Two lift-up doors hang side by side on a machine's hood and come down on one pad between them, 30 pads a year. The pad lies on top of a steel tube 50 mm wide, whose long edges are rounded to 6, so that the flat is 38 wide. Each door lands on it with the edge of a 4 mm steel plate that runs along the tube, from 2 to 6 either side of the tube's middle, and has to come to rest 5 above the tube. A shut door bears on it with up to 160 N, after a light knock. Some solvent vapour and oil reach it.

The pad sets the height at which the doors stop, so it is 5 mm thick, and it must be soft enough to take the knock. NBR rubber does both and stands oil better than natural rubber does.

It is cut as a 40 mm square from 5 mm sheet. On the 50 mm tube that leaves 5 free on each side, and 14 beyond the outer face of each plate, so a door that hangs a little off still lands on rubber. The pad reaches 1 past the flat on each side, where the tube has fallen away by less than 0.1, and the glue fills that.

Each plate bears on 4 × 40 = 160 mm², so 160 N makes 1 MPa. The rubber gives a little under that, and the doors sit slightly low.

The corners are rounded to 4 mm, because sharp ones are the first to peel when the pad is glued down.

The model, in CadQuery:

```python
"""Door buffer."""

import cadquery as cq

BUFFER = 40
BUFFER_T = 5

result = cq.Workplane("XY").rect(BUFFER, BUFFER).extrude(BUFFER_T).edges("|Z").fillet(4)
```
